In a small servo, a hardened 1.5 mm pin carries the gears, and its upper end is held in the moulded lid of glass-filled nylon. The pin alone would press too hard on the plastic, so a bush goes between them.
- Load: 85 N sideways at stall; keep the pressure on the nylon under 20 MPa.
- The bush is pressed into the lid. The pin must slide in when the lid is closed, out of sight of the assembler.
- The bush stands 0.1 mm out of the lid, so that the gear below can run against its end face.
- The pin reaches 1.75 mm past that face.
- Room: 6 mm across, 2 mm along the pin.
- 100,000 a year.

Pressure on the plastic sets the outside. At 4 mm across and 1.65 mm long, less the 0.1 mm that stands out and 0.2 mm of edge breaks, 1.35 mm bears: 85 / (4 × 1.35) = 16 MPa. A 3 mm bush of the same length would give 21 MPa.

Brass turns quickly from bar and runs well against a greased gear face. The bore is 1.51 mm, so the pin slides in with only 0.01 mm of play. A 0.2 mm chamfer at the bore's ends catches the pin as the lid comes down. The outer edges are broken by 0.1 mm, which starts the bush in its seat. The seat is moulded at 3.96 mm, for a press of 0.04 mm, but such a hole can come out 0.05 mm wide: a smooth bush would then be 0.01 mm loose, and could drop out of the lid. So the outside has a straight knurl with 30 crests raised to 4.1 mm, which still bite 0.045 mm deep in the widest seat. Between them the bush stays 4 mm across to carry the load; in the widest seat the crests sink 0.005 mm deeper before it bears there. The pin passes right through, so the whole length of the bore supports it. Both ends are alike, and the bush can't be pressed in the wrong way round.

CAD program (CadQuery, mm):

```python
"""Top bush."""

import cadquery as cq

BREAK = 0.1
BUSH_D = 4
BUSH_L = 1.65
KNURL_D, KNURL_TEETH = 4.1, 30  # over the crests, which take up the moulding's scatter
SLIP_BORE, SLIP_LEAD = 1.51, 0.2  # the top bush slides over the pin


def half_section(*points):
    """A turned outline as (radius, height) points, ready to revolve about Z."""
    return cq.Workplane("XZ").polyline(points).close()


def bore_side(d, height, lead=BREAK):
    """The chamfered bore of a half section, from top to bottom."""
    return (d / 2 + lead, height), (d / 2, height - lead), (d / 2, lead), (d / 2 + lead, 0)


bore = SLIP_BORE
lead = SLIP_LEAD

r, crest = BUSH_D / 2, KNURL_D / 2
ring = half_section(
    (r - BREAK, 0),
    (r + BREAK, 2 * BREAK),
    (r + BREAK, BUSH_L - 2 * BREAK),
    (r - BREAK, BUSH_L),
    *bore_side(bore, BUSH_L, lead),
).revolve(360, (0, 0), (0, 1))

# straight knurl on the outside; the edge breaks run on over its crests
tooth = (
    cq.Workplane("XY")
    .polyline([(crest, 0), (crest - 0.1, 0.1), (crest - 0.1, -0.1)])
    .close()
    .extrude(BUSH_L)
    .val()
)
teeth = (
    cq.Workplane("XY")
    .polarArray(0, 180 / KNURL_TEETH, 360, KNURL_TEETH)
    .eachpoint(lambda loc: tooth.moved(loc))
)
knurl = cq.Workplane("XY").circle(r).extrude(BUSH_L).union(teeth)

result = ring.intersect(knurl)
```
